A chain conveyor for glass has a frame of 80 mm square tube. At one end an idler sprocket stands clear of the tube, and this part carries its axle from one side only.

Datum: the axle's middle position, x toward the tube, y back from the chain's middle plane.

- Tube: starts at x = 85; its rear side is at y = 40. The part is welded there.
- Axle: an M16 screw that passes through the part into a sliding block behind it. The block is 58 mm long and 40 mm high.
- Chain adjustment: 12 mm either way along x.
- A lug for the tension screw is welded on behind, from x = -75 to -65.
- The next conveyor's gearbox begins at x = -152.
- Chain pull on the axle: up to 3.2 kN toward the tube, at y = 0. The drive can put 1.6 kN in the chain, and when it reverses or brakes, both runs pull on the idler.
- Quantity: 200 a year.

Because the axle is held from one side, the chain's pull bends the plate as well as pressing on it. That sets the thickness.

The cheek is S355, 10 mm thick, 56 mm high and 287 mm long, laser-cut with its slot. The slot is 17.5 mm wide and gives the 24 mm of adjustment. From the chain to the plate's middle is 45 mm, so 3.2 kN makes 144 N m. Across the slot the section modulus is (56 - 17.5) x 10² / 6 = 642 mm³: 224 MPa, and 8 MPa more from direct load. S235 yields at 235 MPa, which would leave almost no margin. S355 yields at 355 MPa, 1.5 times the stress. An 8 mm plate would reach about 350 MPa, too much even for S355.

The plate overlaps the tube by 115 mm for its welds. Its long edges lie just over the start of the tube's rounded corners, which leaves a groove for them. At the other end it runs 12 mm past the tension lug, which gives that weld room too, and stops well short of the gearbox.

CAD program (CadQuery, mm):

```python
"""Idler cheek, of S355: S235 would all but yield across the slot. Carries the idler's axle in a slot. With end = True it would also carry a roller; this part has none."""

import cadquery as cq

CLEARANCE = {3: 3.4, 4: 4.5, 5: 5.5, 6: 6.6, 8: 9, 10: 11, 12: 13.5, 16: 17.5, 20: 21, 24: 25}  # ISO 273
PLATE = 10  # most steel plates
CHAIN_BEAM = (80, 80, 8)  # w, h, wall
CHEEK_Y = CHAIN_BEAM[0] / 2
CHEEK_REACH, CHEEK_NECK = 200, 28
IDLER_TRAVEL = 24
IDLER_BOLT = 16
TENSION_LUG = -65

heel = TENSION_LUG - PLATE - 12
width = CLEARANCE[IDLER_BOLT]

cheek = (
    cq.Workplane("XZ", origin=(0, CHEEK_Y, 0))
    .moveTo((heel + CHEEK_REACH) / 2, 0)
    .rect(CHEEK_REACH - heel, 2 * CHEEK_NECK)
    .extrude(-PLATE)
    .edges("|Y")
    .fillet(8)
)
slot = (
    cq.Workplane("XZ", origin=(0, CHEEK_Y, 0))
    .slot2D(IDLER_TRAVEL + width, width)
    .extrude(-PLATE)
)

result = cheek.cut(slot)
```
